The last housing of a small robot arm joins the wrist's yaw joint to its tool-roll joint. Their axes cross at a right angle; take the crossing as datum.

- Yaw side: a flange with a 56 mm spigot, 14 mm long, enters the housing, whose end face is 45 mm from the datum. It has six radial M3 threads 7 mm from that face and a 4 mm radial dowel. A rubber band 9.5 mm wide and 1 mm thick must cover them flush.
- Roll side: the end face is at 74 mm. The joint module has a 63 mm flange seated 7 mm deep on six M2.5 screws (58 mm circle), a 52 mm pilot, and a 49 mm body behind. Its board, 50 mm across, ends 5 mm past the datum; the wires need another 35 mm.
- A cap closes the rear with three M2.5 screws on 58.5 mm. Its 50.4 mm plug enters the bore by 3 mm.
- The gripper's bracket passes 36 mm from the roll axis.

Either joint can give 28 N m. 120 a year.

Two crossing tubes are wasteful to mill from solid, and 120 a year do not pay for a die. I sand-cast the housing in A356 with a cored bore and machine only the bore, the seats, the barrel's front end and the neck round the band.

The barrel is 66 mm across, which leaves 3 mm to the gripper's bracket. It runs from 74 mm in front of the datum to 49 mm behind, so the wires have 44 mm behind the board. The 51 mm bore is 1 mm clear of the module's body all round, but only 0.5 mm clear of its board and 0.3 mm of the cap's plug. A sand casting of this size can be 1 mm out, so the bore is cored at 47 mm and bored through; the 52 mm pilot and the flange's rebate follow in the same setting. Round that rebate just 1.3 mm of wall remains, so it must be turned with light cuts, and the outside can't stay as cast there: the front 10 mm are cast 69 mm across and turned to 66 mm in that setting too.

The neck is bored 56 mm for the spigot, and the band lies behind a 66 mm lip. Behind the band the neck is 66 mm across too, as far as the barrel: at 64 mm, the width of the groove's floor, the band would stand 1 mm proud on both flanks, with its rear edge free. The neck's outside can't stay as cast, for 1 mm is the band's whole thickness: the neck is cast 69 mm across, its lip is cut to 66 mm together with the band's groove, and the flanks behind the band are dressed down to the same 66 mm by hand. Torque goes through the dowel, in a slot at the neck's end: 28 N m at 28 mm is 1,000 N. The round dowel meets the slot's flat wall on a line 3.5 mm long, so heat-treated A356, which yields at some 165 MPa, dents there until it bears about three times that, 500 MPa. The dent is then 1,000 / (3.5 × 500) = 0.57 mm wide and 0.57² / (8 × 2) = 0.02 mm deep. The slot carries the torque, but it already has 0.01 mm of room on each side of the dowel: after peaks both ways the play is 0.03 / 28, some 0.06° to each side.

CAD program (build123d, mm):

```python
"""Tool housing."""

import math
from collections import namedtuple
from build123d import *

WRIST_2 = 120
SEAM = 1  # air between two links
WRIST_R = 33
BAND_W = 9.5
BAND_T = 1
SPIGOT_L = 14
NECK_LIP = 2.25
NECK_DOWEL = 4
NECK_SLOT = 9.5
WRIST_3_FACE = 74
WRIST_3_BACK = 49
END_CAP_PCD = 58.5
Size = namedtuple("Size", "name body flange pcd screw bolts out_d out_pcd out_screw bearing spline teeth stator stack rotor tie_pcd tie_l watts rated peak grams")
SIZE_14 = Size("14", 52, 63, 58, 2.5, 6, 36, 24, 3, 14, 30, 35, 38, 14, 24, 43.5, 35, 60, 7.8, 28, (270, 80))
SEAT = 7
Corner = namedtuple("Corner", "r neck face cap spigot screws size")
WRIST = Corner(WRIST_R, 51, 74, 36, 56, (-4, -26), SIZE_14)
WRIST_3_NECK = WRIST_2 - WRIST.face - SEAM
PITCH = {2.5: 0.45, 3: 0.5, 4: 0.7, 5: 0.8, 6: 1, 16: 2}
CLEAR = {2.5: 2.9, 3: 3.4, 4: 4.5, 5: 5.5, 6: 6.6, 16: 17}
UP = (0, 0, 1)
DOWN = (0, 0, -1)
AFT = (0, 1, 0)
FORE = (0, -1, 0)
Drilled = namedtuple("Drilled", "kind at along d depth blind sink", defaults=(False, 0))


def clear(at, along, thread, depth, sink=0):
    return Drilled("plain", at, along, CLEAR[thread], depth, False, sink)


def tapped(at, along, thread, depth, blind=False):
    return Drilled("tap", at, along, thread, depth, blind)


def drill(holes):
    """Cuts holes in the part being built. A blind thread has its core hole and the drill's point below it."""
    tools = []
    for hole in holes:
        r = hole.d / 2
        wall = [(hole.sink / 2, -0.5), (hole.sink / 2, 0), (r, hole.sink / 2 - r)] if hole.sink else [(r, -0.5)]
        wall.append((r, hole.depth))
        if hole.blind and hole.kind == "tap":
            core = r - PITCH[hole.d] / 2
            wall += [(core, hole.depth), (core, hole.depth + 3 * PITCH[hole.d])]
        tip = wall[-1][1] + hole.blind * wall[-1][0] / math.tan(math.radians(59))
        tools.append(Plane(hole.at, z_dir=hole.along) * Solid.revolve(Plane.XZ * outline([(0, -0.5), *wall, (0, tip)]), 360, Axis.Z))
    add(tools, mode=Mode.SUBTRACT)


def polar(r, angle, z=0):
    return r * math.cos(math.radians(angle)), r * math.sin(math.radians(angle)), z


def ring(pcd, count, z=0, start=0):
    return [polar(pcd / 2, start + 360 * k / count, z) for k in range(count)]


def outline(points):
    """A face through points (u, v); a third number rounds that corner."""
    runs = []
    for k, p in enumerate(points):
        here = Vector(*p[:2])
        if len(p) < 3 or not p[2]:
            runs.append([here])
            continue
        a, b = ((Vector(*q[:2]) - here).normalized() for q in (points[k - 1], points[(k + 1) % len(points)]))
        half = math.acos(a.dot(b)) / 2
        runs.append([here + a * (p[2] / math.tan(half)), here + (a + b).normalized() * (p[2] / math.sin(half) - p[2]), here + b * (p[2] / math.tan(half))])
    edges = []
    for run, following in zip(runs, runs[1:] + runs[:1]):
        if len(run) == 3:
            edges.append(Edge.make_three_point_arc(*run))
        if (following[0] - run[-1]).length > 1e-6:
            edges.append(Edge.make_line(run[-1], following[0]))
    face = Face(Wire(edges))
    return face if face.normal_at().Z > 0 else -face


def pin(d, at, along, length, mode=Mode.ADD):
    add(Solid.make_cylinder(d / 2, length, Plane(at, z_dir=along)), mode=mode)


def pierce(d, places, along=UP, length=20):
    """Round holes through a sheet, at places on its face."""
    add([Solid.make_cylinder(d / 2, length, Plane(Vector(p) - Vector(along) * (length / 2), z_dir=along)) for p in places], mode=Mode.SUBTRACT)


def cast_bore(size):
    """The barrel's finished bore; the core is smaller."""
    return size.body - 1


def module_seat(size):
    """The room that is bored in a housing for its module: rebate, lead-in and pilot."""
    lip, r = size.flange / 2 + 0.2, size.body / 2
    return [(0, 0), (lip, 0), (lip, -SEAT), (r + 0.5, -SEAT), (r, -SEAT - 0.5), (r, -size.bearing - 1), (0, -size.bearing - 1)]


def moved(holes, frame):
    return [h._replace(at=tuple((frame * Pos(h.at)).position), along=tuple((frame * Pos(h.along)).position - frame.position)) for h in holes]


def seat_holes(size, frame):
    return moved([tapped(p, DOWN, size.screw, 6, True) for p in ring(size.pcd, size.bolts, -SEAT, 30)], frame)


def bore_out(profile, frame):
    add(frame * Solid.revolve(Plane.XZ * outline(profile), 360, Axis.Z), mode=Mode.SUBTRACT)


BAND_Z = SEAM + NECK_LIP
NECK_SCREW_Z = BAND_Z + BAND_W / 2


def neck_screws(r):
    """Places and inward directions of the screws under a seam band, in the z of the module below."""
    return [(polar(r, 30 + 60 * k, NECK_SCREW_Z), polar(-1, 30 + 60 * k)) for k in range(6)]


def neck_holes(r, spigot, frame):
    face = r - BAND_T - 0.2
    return moved([clear(p, way, 3, face - spigot / 2 + 0.5, 6.8) for p, way in neck_screws(face)], frame)


def finish_neck(r, spigot, frame):
    """Faces a neck, bores it for the flange below, and cuts the groove for its band and the slot for the flange's dowel."""
    bore_out([(0, SEAM - 5), (r + 1, SEAM - 5), (r + 1, SEAM), (spigot / 2 + 0.4, SEAM), (spigot / 2, SEAM + 0.4), (spigot / 2, SEAM + SPIGOT_L), (0, SEAM + SPIGOT_L)], frame)
    bore_out([(r - BAND_T, BAND_Z), (r + 1, BAND_Z), (r + 1, BAND_Z + BAND_W), (r - BAND_T, BAND_Z + BAND_W)], frame)
    add(frame * Solid.make_box(r - spigot / 2 + 2, NECK_DOWEL + 0.02, NECK_SLOT + SEAM, Plane((spigot / 2 - 1, -NECK_DOWEL / 2 - 0.01, 0))), mode=Mode.SUBTRACT)
    drill(neck_holes(r, spigot, frame))


WRIST_3_BELOW, WRIST_3_MODULE = Pos(0, -WRIST_3_NECK - SEAM, 0) * Rot(-90, 0, 0), Pos(0, 0, WRIST_3_FACE)
END_CAP_HOLES = [tapped(p, UP, 2.5, 6, True) for p in ring(END_CAP_PCD, 3, -WRIST_3_BACK, 90)]
WRIST_3_NECK_BORE = 48


def wrist_3_body():
    """The neck is as wide as the barrel, so that its band lies flush on both sides."""
    barrel = Solid.make_cylinder(WRIST_R, WRIST_3_BACK + WRIST_3_FACE, Plane((0, 0, -WRIST_3_BACK), x_dir=AFT))
    neck = Solid.make_cylinder(WRIST_R - 0.02, WRIST_3_NECK, Plane((0, 0, 0), z_dir=FORE))  # drawn a hair slimmer, so that the two cross cleanly
    return barrel.fuse(neck)


with BuildPart() as housing:
    add(wrist_3_body())
    pierce(cast_bore(SIZE_14), [(0, 0, 0)], UP, 200)
    pin(WRIST_3_NECK_BORE, (0, 0, 0), FORE, 60, Mode.SUBTRACT)
    finish_neck(WRIST_R, WRIST.spigot, WRIST_3_BELOW)
    bore_out(module_seat(SIZE_14), WRIST_3_MODULE)
    drill(seat_holes(SIZE_14, WRIST_3_MODULE) + END_CAP_HOLES)

result = housing.part
```
